The sheet-metal drum round a robot's balancing cylinder needs its rear end closed and supported by a part that a fitter can take off. The drum is 308 mm outside and ends 22 mm ahead of the cylinder's end plug, whose flat face is 100 mm across, with an 8 mm vent in the middle and four M6 threads on an 80 mm circle at 45°. It carries about 5 kg of drum, keeps out board dust and falling objects, and must leave the vent open; 400 are wanted each year.

A shallow round cup closes the drum and holds it centred on the end plug. DC01 sheet, 2 mm thick, is spun over a mandrel: one simple form does for 400 a year, where a drawing die would not pay. It is then drilled and painted.

The rim's bore is 308.6 mm, so it slips over the drum with 0.3 mm all round and needs no weld. The cup is 44 mm deep inside. Its 22 mm corner radius suits spinning and stiffens the edge, and the remaining 22 mm of straight rim overlaps the drum.

Four 6.6 mm holes on the 80 mm circle fix the flat bottom to the plug. The 44 mm hole in the centre leaves the vent open.

The part in CadQuery (millimetres):

```python
"""Rear cap."""

import cadquery as cq

CLEARANCE = 6.6  # M6
DRUM = 308
DRUM_SHEET = 2
CAP_CORNER = 22
CAP_DEPTH = 44
CAP_HOLE = 44
REAR_CAP_BORE = DRUM + 0.6
CAP_BOLT_CIRCLE = 80

r, t = REAR_CAP_BORE / 2, DRUM_SHEET

cap = (
    cq.Workplane("XZ")
    .moveTo(CAP_HOLE / 2, 0)
    .lineTo(r - CAP_CORNER, 0)
    .tangentArcPoint((r, CAP_CORNER), relative=False)
    .lineTo(r, CAP_DEPTH)
    .lineTo(r + t, CAP_DEPTH)
    .lineTo(r + t, CAP_CORNER)
    .tangentArcPoint((r - CAP_CORNER, -t), relative=False)
    .lineTo(CAP_HOLE / 2, -t)
    .close()
    .revolve(360, (0, 0), (0, 1))
)

bolt_holes = (
    cq.Workplane("XY", origin=(0, 0, -t))
    .polarArray(CAP_BOLT_CIRCLE / 2, 45, 360, 4)
    .circle(CLEARANCE / 2)
    .extrude(t)
)

result = cap.cut(bolt_holes)
```
